- Covers the motor on a robot's elbow, where people may lean on it or bump into it.
- Datum: the motor's axis where it crosses the elbow's mounting flats. Height h runs outwards from the flats; y and z lie in their plane.
- Three M4 threads in the flats at (y, z) = (-50, -88), (84, 4) and (-14, 84).
- Round the motor the elbow is open, from y = -160 to 77 and from z = -80 to 77, with corner radii of 72 to 78 mm.
- Above the flats the motor is 100 mm square, with its corners cut off by 27 mm, up to h = 25, then 80 mm round up to h = 68 and 62 mm round up to its end at h = 104. Its power socket reaches y = -68, and its encoder socket z = 48.
- Two leads, 8 and 5 mm thick, rise from the elbow near y = -110 and bend over into the motor's sockets. They need 15 mm beyond the motor's end.
- Dust, splashes and oil mist.
- It comes off for service with the motor in place.
- 500 a year, in the robot's colour.

People touch this cover, so it should have no hard edges, and it must reach well past the motor on one side for the leads. That gives a rounded, off-centre dome, which bent sheet can't follow. At 500 a year a simple mould for ABS pays, and colour in the plastic saves painting.

The rim runs from about y = -151 to 70, which takes in the leads at -110. The crown is a sphere of 200 mm radius, 132 mm above the flats. With a 2.5 mm wall it leaves 20 to 25 mm over the motor's end. A 12 mm radius joins crown and sides.

The sides lean in all the way up, so a plain cavity and core release the part without slides.

Three flat ears, 3 mm thick, stand outside the rim on the elbow's threads. Their M4 screws stay in reach from outside, and the cover lifts straight off the motor.

A person may lean on the lead side, where the dome overhangs the ears, so each ear has two ribs on top. Take 250 N at y = -100. That is 67 mm outside the line through the two nearer screws, and the third screw is 112 mm inside it, so it must hold 250 x 67 / 112 = 150 N. With a lever of 11 mm from the screw's head to the wall, a plain 20 x 3 mm ear would see 150 x 11 / 30 = 55 MPa, and ABS yields at about 40. The two nearer ears bear on the opening's edge, 9 mm from the wall, with about 200 N each, and would see 200 x 9 / 30 = 60 MPa.

The ribs rise from beside the screw to a height of 11 to 17 mm at the wall. They are 1.5 mm thick at the top and about 2 mm at the foot, so the mould releases them. Ribs 12 mm high raise an ear's section modulus from 30 to about 160 mm³, which leaves 150 x 11 / 160 = 10 MPa at the third screw and 200 x 9 / 160 = 11 MPa at the nearer two.

Square edges would be too hard for a part that people touch, so the ears' upper edges have a radius of 1 mm, and the ribs' tops are rounded with 0.7 mm on each side.

The rim stands free in the elbow's opening, with a gap of 3 to 17 mm all round. So the cover doesn't keep out dust, splashes or oil mist. The designer who picks the motor is asked for one that is sealed to IP54 or better with its two plugs in, and whose seals stand oil.

The model, in build123d:

```python
"""J3 motor cover, in the elbow's frame: x runs outwards along the motor's axis, and the mounting flats lie at x = 42, so h = x - 42."""

import math
from bisect import bisect
from dataclasses import dataclass
from functools import cache
from itertools import accumulate
from build123d import *

J2_FORWARD, J2_HEIGHT = 75, 650
LOWER_ARM = 840
ARM_LEAN, FOREARM_PITCH = 27.5, 9.5
DRAFT = 1.5
COVER_WALL = 2.5
J3_COVER_SEAT, J3_DOME = 42, (200, -15, 174)  # radius, middle, crown
J3_COVER = [(30, -152, 70, -73, 69, (2.7, 2.5, 2.3, 2.7)), (105, -142, 67, -71, 67, (2.9, 2.5, 2.3, 2.9)), (184, -132, 64, -69, 65, (3, 2.5, 2.3, 3))]
J3_EARS = ((-50, -88), (84, 4), (-14, 84))
EAR_RIB = [(0, -0.75, 0.7), (0, 0.75, 0.7), (-18, 1.2), (-18, -1.2)]  # section of the ears' ribs, from the round top down; it widens for draft
METRIC = {3: (0.5, 3.4, 6.2, 5.5, 2.5), 4: (0.7, 4.5, 8, 7, 3), 5: (0.8, 5.5, 9.5, 8.5, 4), 6: (1, 6.6, 11, 10, 5), 8: (1.25, 9, 14.5, 13, 6),
          10: (1.5, 11, 17.5, 16, 8), 12: (1.75, 13.5, 20, 18, 10), 16: (2, 17.5, 26, 24, 14)}
WAYS = {"+X": ((1, 0, 0), (0, 1, 0)), "-X": ((-1, 0, 0), (0, 1, 0)), "+Y": ((0, 1, 0), (1, 0, 0)), "-Y": ((0, -1, 0), (1, 0, 0)),
        "+Z": ((0, 0, 1), (1, 0, 0)), "-Z": ((0, 0, -1), (1, 0, 0))}


def facing(way, x=0, y=0, z=0):
    """A frame at x, y, z whose own z points along that axis."""
    return Plane((x, y, z), x_dir=WAYS[way][1], z_dir=WAYS[way][0]).location


def up(z):
    return Pos(0, 0, z)


FLIP = Rot(180, 0, 0)
GROUND = Location()
ARM = Pos(0, -J2_FORWARD, J2_HEIGHT) * Rot(-ARM_LEAN, 0, 0)
ELBOW = ARM * up(LOWER_ARM) * Rot(ARM_LEAN - FOREARM_PITCH, 0, 0)


def corners(w, h, x=0, y=0):
    return tuple((x + i * w / 2, y + j * h / 2) for i, j in ((1, 1), (-1, 1), (-1, -1), (1, -1)))


def oblong(w, h, r=0, x=0, y=0):
    return [(*p, r) for p in corners(w, h, x, y)]


def sketch(points, at=GROUND):
    """A face from corners (x, y) or (x, y, radius)."""
    spots, ends, edges = [Vector(p[0], p[1]) for p in points], [], []
    for k, point in enumerate(points):
        here, radius = spots[k], point[2] if len(point) > 2 else 0
        a, b = (spots[k - 1] - here).normalized(), (spots[(k + 1) % len(spots)] - here).normalized()
        half = math.radians(a.get_angle(b)) / 2
        run = radius / math.tan(half) if radius else 0
        ends.append((here + a * run, here + (a + b).normalized() * (radius / math.sin(half) - radius) if radius else None, here + b * run))
    for before, (start, middle, end) in zip(ends[-1:] + ends, ends):
        if (start - before[2]).length > 1e-6:
            edges.append(Edge.make_line(before[2], start))
        if middle is not None:
            edges.append(Edge.make_three_point_arc(start, middle, end))
    face = Face(Wire(edges))
    return (face if face.normal_at().Z > 0 else -face).moved(at)


def prism(points, z0, z1, at=GROUND, taper=0):
    """The sketch drawn out from z0 to z1; with taper it narrows on the way."""
    face, way = sketch(points, up(z0)), (0, 0, z1 - z0)
    return (Solid.extrude_taper(face if z1 > z0 else -face, way, taper) if taper else Solid.extrude(face, way)).moved(at)


def rod(d, z0, z1, at=GROUND, taper=0):
    """A cylinder from z0 to z1; with taper it narrows on the way."""
    end = d / 2 - abs(z1 - z0) * math.tan(math.radians(taper))
    return spun([(0, z0), (d / 2, z0), (end, z1), (0, z1)], at)


def spun(points, at=GROUND):
    """The section (r, z) turned about z."""
    return Solid.revolve(sketch(points, facing("-Y")), 360, Axis.Z).moved(at)


def behind(at, z=0):
    """All that lies below height z of that frame."""
    return prism(oblong(1600, 1600), z - 800, z, at)


@cache
def quarter(n):
    """Evenly spaced points on a quarter of |u|^n + |v|^n = 1."""
    fine = [(1, 0), *((math.cos(t) ** (2 / n), math.sin(t) ** (2 / n)) for t in (k * math.pi / 800 for k in range(1, 400))), (0, 1)]
    run = [0, *accumulate(math.dist(a, b) for a, b in zip(fine, fine[1:]))]
    spots = [(bisect(run, s) - 1, s) for s in (run[-1] * k / 8 for k in range(1, 8))]
    between = [tuple(p + (q - p) * (s - run[i]) / (run[i + 1] - run[i]) for p, q in zip(fine[i], fine[i + 1])) for i, s in spots]
    return [fine[0], *between, fine[-1]], run[-1] / 8


def girth(row, lean):
    """The closed outline of one row: four quarters that lean in from the middle height by the draft."""
    t, u0, u1, v0, v1, cu, cv, *full = row
    edges = []
    for (u, v), n in zip(((u1, v1), (u0, v1), (u0, v0), (u1, v0)), full):
        a, b, (unit, step) = u - cu, v - cv, quarter(n)
        slant = math.copysign(min(lean * abs(b), 0.5 * abs(a)), a)
        points = [Vector(cu + (a - slant * q) * p, cv + b * q, t) for p, q in unit]
        edges.append(Edge.make_spline(points, [Vector(-slant, b, 0) * step, Vector(slant - a, 0, 0) * step], parameters=list(range(9)), scale=False))
    return Wire(edges)


def even(rows, count):
    """Rows at even steps, on curves that pass through the given ones and never overshoot them."""
    steps = [math.hypot(b[0] - a[0], max(abs(v - u) for u, v in zip(a[1:5], b[1:5]))) for a, b in zip(rows, rows[1:])]
    rates = [[(v - u) / h for u, v in zip(a, b)] for a, b, h in zip(rows, rows[1:], steps)]
    slopes = [rates[0], *([2 * p * q / (p + q) if p * q > 0 else 0 for p, q in zip(a, b)] for a, b in zip(rates, rates[1:])), rates[-1]]
    out = []
    for i in range(count):
        s, k = i * sum(steps) / (count - 1), 0
        while k < len(steps) - 1 and s > steps[k]:
            s, k = s - steps[k], k + 1
        t, h = s / steps[k], steps[k]
        out.append([(1 + 2 * t) * (1 - t) ** 2 * a + t * (1 - t) ** 2 * h * p + t * t * (3 - 2 * t) * b + t * t * (t - 1) * h * q
                    for a, b, p, q in zip(rows[k], rows[k + 1], slopes[k], slopes[k + 1])])
    return out


def flowing(rows, at=GROUND, middle=(None, None), wall=0, draft=0, count=9):
    """A smooth body along z of the frame, through rows (z, x from, x to, y from, y to, fullness); with wall, the room inside it."""
    rows = [(t, u0 + wall, u1 - wall, v0 + wall, v1 - wall, own[0] if own else (u0 + u1) / 2 if middle[0] is None else middle[0],
             (v0 + v1) / 2 if middle[1] is None else middle[1], *(n if isinstance(n, tuple) else (n,) * 4)) for t, u0, u1, v0, v1, n, *own in rows]
    return Solid.make_loft([girth(row, math.tan(math.radians(draft))) for row in even(rows, count)]).moved(at)


@dataclass(frozen=True)
class Cut:
    """What a tool takes away along -z of a frame: from `over` above its origin to `depth` below it."""
    name: str
    at: Location
    kind: str  # mill, fit, drill, spot, tap, ream, sink, groove
    d: float = 0
    depth: float = 0
    over: float = 0
    points: tuple = ((0, 0),)
    outline: tuple = ()
    island: float | tuple = 0
    lead: float = 0
    through: bool = False
    fine: float = 0  # the pitch of a fine thread

    @property
    def pitch(self):
        return self.fine or METRIC[self.d][0]

    @property
    def pilot(self):
        """Diameter and depth of the hole drilled for a thread."""
        return round(round((self.d - self.pitch + 0.01) / 0.05) * 0.05, 2), self.depth + (0 if self.through else 2 * self.pitch)

    def solids(self):
        r, top = self.d / 2, self.over
        if self.outline:
            tool = prism(self.outline, -self.depth, top)
        elif self.kind == "sink":
            tool = spun([(0, -r), (r, 0), (0, 0)])
        elif self.kind == "tap" and not self.through:
            core, deep = self.pilot
            tool = spun([(0, -deep - 0.3 * core), (core / 2, -deep), (core / 2, -self.depth), (r, -self.depth), (r, top), (0, top)])
        elif self.lead:
            tool = spun([(0, -self.depth), (r, -self.depth), (r, -self.lead), (r + self.lead, 0), (0, 0)])
        else:
            tool = rod(self.d, -self.depth, top)
        if self.island:
            tool = tool - (prism if isinstance(self.island, tuple) else rod)(self.island, -self.depth - 1, top + 1)
        return [tool.moved(self.at * Pos(*p)) for p in self.points]


def machine(cuts):
    """Takes the cuts from the part that is being built: faces and bores first, then the holes."""
    for cut in cuts:
        if cut.kind in ("mill", "fit", "groove"):
            add(cut.solids(), mode=Mode.SUBTRACT)
    if holes := [solid for cut in cuts if cut.kind not in ("mill", "fit", "groove") for solid in cut.solids()]:
        add(holes, mode=Mode.SUBTRACT)


def turned_over(points):
    return tuple((x, -y) for x, y in points)


@dataclass(frozen=True, eq=False)
class Screws:
    """A pattern of screws. `at` lies on the tapped face, z toward the heads; `grip` is the way from there to under the heads."""
    name: str
    body: str
    at: Location
    points: tuple
    size: int
    grip: float
    length: float
    head: str = "Cap"

    @property
    def piece(self):
        return f"{self.head} screw M{self.size}x{self.length}"

    @property
    def places(self):
        return [self.at * Pos(*p, self.grip) for p in self.points]

    def holes(self, frame, sunk=0, spot=0, start=0, behind=False):
        """Clearance holes in the piece that stands at `frame`, down to `start` over the tapped face, with counterbores `sunk` deep."""
        at, (_, clear, wide, *_) = frame.inverse() * self.at, METRIC[self.size]
        if behind:
            cuts = [Cut(self.name, at * up(start) * FLIP, "drill", clear, self.grip - start + 0.5, 0.5, turned_over(self.points), through=True)]
        else:
            cuts = [Cut(self.name, at * up(self.grip), "drill", clear, self.grip - start + 0.5, 0.5, self.points, through=True)]
        if self.head == "Sunk":
            cuts.append(Cut(self.name, at * up(self.grip), "sink", 2.24 * self.size + 0.04, points=self.points))
        return ([Cut(self.name, at * up(self.grip), "spot", spot or wide, 0, sunk, self.points)] if sunk else []) + cuts

    def tapped(self, frame, through=0, over=0.5, behind=False):
        at = frame.inverse() * self.at
        if behind:
            return [Cut(self.name, at * up(-through) * FLIP, "tap", self.size, through + 0.5, over, turned_over(self.points), through=True)]
        return [Cut(self.name, at, "tap", self.size, through or math.ceil(self.length - self.grip + 1.6 * METRIC[self.size][0]), over, self.points, through=bool(through))]


@cache
def j3_cover_skin(wall=0):
    radius, middle, crown = J3_DOME
    with BuildPart() as skin:
        add(flowing(J3_COVER, facing("+X"), (-10, 0), wall, count=4))
        with Locations(Pos(crown - radius, middle) * Rot(0, 0, 180)):
            Sphere(radius - wall, mode=Mode.INTERSECT)
        fillet(skin.faces().filter_by(GeomType.SPHERE).edges(), 12 - wall)
    return skin.part


J3_COVER_AT = ELBOW * facing("+X", J3_COVER_SEAT)
EAR_AT = [facing("+X", J3_COVER_SEAT, y, z) * Rot(0, 0, turn_) for (y, z), turn_ in zip(J3_EARS, (-110, 0, 110))]
J3_COVER_FIX = Screws("J3 cover", "elbow", J3_COVER_AT, J3_EARS, 4, 3, 12, "Button")


@cache
def j3_cover_outside():
    """The skin with its ears and their ribs, whose inner ends the room inside cuts off."""
    with BuildPart() as ear:
        add(prism(oblong(44, 20, 9.5, -12), 0, 3, taper=DRAFT))
        fillet(ear.faces().sort_by(Axis.Z)[-1].edges(), 1)
    with BuildPart() as outside:
        add(j3_cover_skin())
        # the ribs rise at 40 degrees from beside the screw to the wall
        add([prism(EAR_RIB, -2, 34, at * Pos(0, side * 7.5, 3) * Rot(0, -50, 0)) for at in EAR_AT for side in (1, -1)])
        add(behind(facing("-X", J3_COVER_SEAT)), mode=Mode.INTERSECT)
        add([ear.part.moved(at) for at in EAR_AT])
    return outside.part


with BuildPart() as cover:
    add(j3_cover_outside())
    add(j3_cover_skin(COVER_WALL), mode=Mode.SUBTRACT)
    machine(J3_COVER_FIX.holes(ELBOW))

result = cover.part
```
